This housing of a two-jaw air gripper, 400 a year, works at up to 8 bar and 60 °C and bolts to a robot tool by two M5 screws at y = ±9 mm and two 3 mm dowels at x = ±15, y = 8 mm (origin mid-base, x along the stroke, z up). Inside, two opposed pistons with 20 mm lip seals, 20.7 mm over the free lips, have 8.2 mm to slide at z = 14 mm with a 10 mm square yoke between them, shut in by M22 × 0.5 caps with O-rings that seat at x = ±19.5 mm and end flush 3 mm further out. Above, two 3 mm levers turn on pressed 4 × 14 mm dowels at x = ±7, z = 35 mm, one with a tail down to the yoke that sweeps x = −4.4 to 4 mm at z = 24 to 26 mm; 4 mm round switches and a 17.6 × 0.2 mm type plate also need seats.

At 400 a year a block milled from 7075-T6 bar needs no die, and once hard anodised it serves as the cylinder itself. A 20 mm bore enters from each end and stops at a 7 mm web, which gives the M5 holes their depth and leaves 1 mm of metal between thread and bore.

A 10.8 mm wide passage through the web keeps the yoke upright. A 9.2 mm long window opens it to the lever slot for the tail. Each bore starts with a 20° lead-in that opens to 20.8 mm, wider than the seal's free lip. A 1 mm relief groove lets the cap reach its shoulder.

The slot is milled 3.06 mm wide, and the coating closes it to about 0.035 mm of play. The cheeks are 14 mm across, so the dowels end flush. Their holes are reamed to 3.98 mm, tight enough to need no circlips. Round C-slots in the sloping shoulders hold the switches.

The model, in OpenSCAD:

```openscad
// Body.

$fn = 96;

BODY_L = 45;
BODY_W = 25;
BODY_H = 39.5;
SHOULDER_Z = 25.5;  // top of the broad faces
SHOULDER_ANGLE = 30;
CHEEKS_W = 14;
CHEEK_ROOT = SHOULDER_Z + (BODY_W - CHEEKS_W) / 2 * tan(SHOULDER_ANGLE);
ARCH_CUT = 8.5;  // the cheeks' corners, at 45 degrees
ARCH_R = 5;
SLOT_W = 3.06;  // leaves the levers 0.035 of play once it is hard anodised
SLOT_Z = 26;
SENSOR_D = 4.1;  // C-slot for 4 mm round cylinder switches
SENSOR_MOUTH = 3;
SENSOR_Y = 8.8;
SENSOR_Z = 25.3;
BORE_D = 20;  // H8, fine-bored and hard anodised
BORE_Z = 14;
BORE_LEAD = 1.1;  // lead-in for the seals: its mouth of 20.8 is wider than their free lips
BORE_LEAD_ANGLE = 20;
BORE_MOUTH_D = BORE_D + 2 * BORE_LEAD * tan(BORE_LEAD_ANGLE);
WEB_T = 7;  // stands between the two bores and takes the mounting holes
PASSAGE_W = 10.8;  // through the web; it keeps the yoke upright, and clears its corners as the pistons float
PASSAGE_H = 19.6;
WINDOW_L = 9.2;  // from the passage into the slot, for the lever's tail; no seal comes within 1 mm of it
WINDOW_R = 5;
WINDOW_TOP = 26.4;
PIVOT_X = 7;
PIVOT_Z = 35;
PIVOT_D = 4;  // ISO 8734 dowel, m6
PIVOT_HOLE_D = 3.98;  // the reamer that gives 4 P7, tight on the m6 dowel up to 80 C
MOUTH = 0.3;  // lead-in chamfer of the dowel holes
RECESS_D = 18;
RECESS_Z = 10.5;
MOUNT_D = 5;
MOUNT_PITCH = 0.8;
MOUNT_SPACING = 18;
MOUNT_THREAD_L = 8;  // of full thread
MOUNT_TAP_L = MOUNT_THREAD_L + 2 * MOUNT_PITCH;
MOUNT_DRILL_L = 11;
LOCATOR_D = 3;  // two H7 holes for the ISO 8734 dowels of the robot's tool
LOCATOR_SPACING = 30;
LOCATOR_Y = 8;
LOCATOR_L = 4;
LOCATOR_DRILL_D = 2.8;
LOCATOR_DRILL_L = 4.6;  // leaves 1.5 of wall to the bores
DRILL_POINT = 140;
PLATE_T = 0.2;
CAP_D = 22;  // M22 x 0.5, DIN 13
CAP_SEAT = 3;  // depth of the shoulder that the cap is screwed against
RELIEF_D = 22.2;  // the body's thread runs out in this groove before the shoulder
RELIEF_W = 1;  // two pitches; the 3.4 turns before it bear 11 MPa of shear at 8 bar and 3 N m

end = BODY_L / 2;
side = BODY_W / 2;
cheek = CHEEKS_W / 2;
eps = 0.01;

// A tapped or reamed hole up from z = 0, with the rest of its drilled hole.
module blind_hole(d, length, drill, drill_length) {
    rotate_extrude()
        polygon([
            [0, -eps], [d / 2, -eps], [d / 2, length], [drill / 2, length], [drill / 2, drill_length],
            [0, drill_length + drill / 2 / tan(DRILL_POINT / 2)]
        ]);
}

// Block, shoulders and cheeks, with the two sensor grooves.
module profile() {
    difference() {
        polygon([
            [-side, 0], [side, 0], [side, SHOULDER_Z], [cheek, CHEEK_ROOT], [cheek, BODY_H + eps],
            [-cheek, BODY_H + eps], [-cheek, CHEEK_ROOT], [-side, SHOULDER_Z]
        ]);
        for (m = [0, 1])
            mirror([m, 0])
                translate([SENSOR_Y, SENSOR_Z]) {
                    circle(d = SENSOR_D);
                    rotate(-SHOULDER_ANGLE)
                        translate([-SENSOR_MOUTH / 2, 0])
                            square([SENSOR_MOUTH, SENSOR_D]);
                }
    }
}

// Outline of the broad faces; it runs on below the floor, where the corners stay sharp.
module arch() {
    offset(r = ARCH_R)
        offset(delta = -ARCH_R)
            polygon([
                [-end, -2 * ARCH_R], [end, -2 * ARCH_R], [end, BODY_H - ARCH_CUT], [end - ARCH_CUT, BODY_H],
                [-end + ARCH_CUT, BODY_H], [-end, BODY_H - ARCH_CUT]
            ]);
}

// From the web to one end: bore, lead-in, shoulder, relief and thread.
module bore() {
    seat = end - CAP_SEAT;
    rotate([0, 90, 0])
        rotate_extrude()
            polygon([
                [0, WEB_T / 2], [BORE_D / 2, WEB_T / 2], [BORE_D / 2, seat - BORE_LEAD], [BORE_MOUTH_D / 2, seat],
                [RELIEF_D / 2, seat], [RELIEF_D / 2, seat + RELIEF_W], [CAP_D / 2, seat + RELIEF_W],
                [CAP_D / 2, end + eps], [0, end + eps]
            ]);
}

// An upright slot along x, between the arc centres z1 and z2.
module upright_slot(r, z1, z2, length) {
    rotate([90, 0, 90])
        linear_extrude(length, center = true)
            hull()
                for (z = [z1, z2])
                    translate([0, z])
                        circle(r);
}

module pivot_hole() {
    sink = PIVOT_D / 2 + MOUTH;
    translate([0, 0, -eps]) {
        cylinder(d = PIVOT_HOLE_D, h = CHEEKS_W + 2 * eps);
        cylinder(r1 = sink + eps, r2 = 0, h = sink + eps);
    }
}

difference() {
    intersection() {
        rotate([90, 0, 90])
            linear_extrude(BODY_L + 2 * eps, center = true)
                profile();
        rotate([90, 0, 0])
            linear_extrude(2 * BODY_W, center = true)
                arch();
    }

    // lever slot
    translate([-end - eps, -SLOT_W / 2, SLOT_Z])
        cube([BODY_L + 2 * eps, SLOT_W, BODY_H]);

    for (m = [0, 1])
        mirror([m, 0, 0])
            translate([0, 0, BORE_Z])
                bore();

    // passage for the yoke
    passage_c = (PASSAGE_H - PASSAGE_W) / 2;
    upright_slot(PASSAGE_W / 2, BORE_Z - passage_c, BORE_Z + passage_c, WEB_T + 2 * eps);

    // window
    upright_slot(WINDOW_R, BORE_Z, WINDOW_TOP - WINDOW_R, WINDOW_L);

    for (x = [-PIVOT_X, PIVOT_X])
        translate([x, -cheek, PIVOT_Z])
            rotate([-90, 0, 0])
                pivot_hole();

    // recess of the type plate
    translate([0, -side - eps, RECESS_Z])
        rotate([-90, 0, 0])
            cylinder(d = RECESS_D, h = PLATE_T + eps);

    // mounting holes
    for (y = [-MOUNT_SPACING / 2, MOUNT_SPACING / 2])
        translate([0, y, 0])
            blind_hole(MOUNT_D, MOUNT_TAP_L, MOUNT_D - MOUNT_PITCH, MOUNT_DRILL_L);

    // locating holes
    for (x = [-LOCATOR_SPACING / 2, LOCATOR_SPACING / 2])
        translate([x, LOCATOR_Y, 0]) {
            blind_hole(LOCATOR_D, LOCATOR_L, LOCATOR_DRILL_D, LOCATOR_DRILL_L);
            translate([0, 0, -eps])
                cylinder(r1 = LOCATOR_D / 2 + MOUTH + eps, r2 = LOCATOR_D / 2 - eps, h = MOUTH + 2 * eps);
        }
}
```
